- Foot of the bracket that carries a wire pulley on top of a saw's tower.
- Datum: the tower's axis. The tower is 200 mm square and ends in a flat cap with four M12 threads at (±70, ±70) mm.
- A hydraulic port block, 74 mm wide and 30 mm deep, rises 80 mm above the cap at its centre. Four screw heads of 16 mm diameter surround it at (±20, ±30) mm.
- The pulley's upright, 12 mm thick and 228 mm wide at its foot, has its front face 174 mm ahead of the axis.
- Two 8 mm gussets, centred 104 mm to each side, run from the upright to 78 mm behind the axis.
- On one of the two towers a 60 mm wide hose holder is welded to a rear corner. Its middle lies 96 mm out and 93 mm back, and it faces 30° outward from straight back.
- Load: 4.8 kN downward, 260 mm ahead of the axis.
- Outdoors, 12 a year.

The pulley hangs far in front, so it tries to tip the bracket over the tower's front edge. The lever is 160 mm there, and the rear screws lie 170 mm behind that edge: 4.8 kN × 160/170 shared by two is 2.3 kN each, easy for M12. The gussets carry the bending, so a 12 mm plate is enough. I laser-cut it from S355.

It is 244 mm wide and runs from 184 mm ahead of the axis to 108 mm behind. That leaves 8 mm beside the upright and 10 mm in front of it for the welds.

A 96 mm central hole clears the port block and its screw heads, so the bracket drops on over them. Four 13.5 mm holes take the M12 screws.

The rear corners are cut at 30°, starting level with the gussets' ends. Each cut is 60 mm long, the seat for the hose holder. Cutting both makes one plate fit either tower.

The model, in build123d:

```python
"""Head base."""

from math import cos, radians, sin, sqrt, tan
from build123d import *

FRONT = 130
SPAN = 260
MID = FRONT + SPAN / 2
MOUNT, MOUNT_T = 86, 12  # face and thickness of the plates that carry the pulley axles
ROD_HEAD_D = 96
HEAD_BOLT = 70
COMB_W = 60
TOWER_COMB, TOWER_COMB_TURN = (96, 93), -30  # middle and turn of the hose holder's seat


def turned(point, angle, about=(0, 0)):
    """A point of a plane, turned counter-clockwise, then moved to about."""
    c, s = cos(radians(angle)), sin(radians(angle))
    return about[0] + point[0] * c - point[1] * s, about[1] + point[0] * s + point[1] * c


def circle(radius, count, start=0):
    return [turned((radius, 0), start + 360 * k / count) for k in range(count)]


HEAD_BOLTS = circle(HEAD_BOLT * sqrt(2), 4, 45)


def rounded(corners):
    """The face inside corners (x, y) or (x, y, radius)."""
    bends = []
    for k, corner in enumerate(corners):
        here, before, after = (Vector(*p[:2]) for p in (corner, corners[k - 1], corners[(k + 1) % len(corners)]))
        radius = corner[2] if len(corner) > 2 else 0
        a, b = (before - here).normalized(), (after - here).normalized()
        half = radians(a.get_angle(b)) / 2
        reach, sag = radius / tan(half), radius / sin(half) - radius
        bends.append((here + a * reach, here + (a + b).normalized() * sag, here + b * reach) if radius else (here,))
    edges = []
    for bend, following in zip(bends, bends[1:] + bends[:1]):
        if len(bend) == 3:
            edges.append(Edge.make_three_point_arc(*bend))
        if (bend[-1] - following[0]).length > 1e-6:
            edges.append(Edge.make_line(bend[-1], following[0]))
    face = Face(Wire(edges))
    return face if face.normal_at().Z > 0 else -face


def both_sides(half):
    """Corners of a symmetric outline from those of its right half, bottom to top."""
    return half + [(-x, *rest) for x, *rest in reversed(half) if x]


def pierce(diameter, points):
    """Round holes in the open sketch."""
    with Locations(*points):
        Circle(diameter / 2, mode=Mode.SUBTRACT)


with BuildPart() as base:
    with BuildSketch():
        corner = [turned((s * COMB_W / 2, 0), TOWER_COMB_TURN, TOWER_COMB) for s in (1, -1)]
        add(rounded(both_sides([(corner[0][0], MOUNT - MID - 10, 10), *corner])))
        pierce(ROD_HEAD_D, [(0, 0)])
        pierce(13.5, HEAD_BOLTS)
    extrude(amount=MOUNT_T / 2, both=True)

result = base.part
```
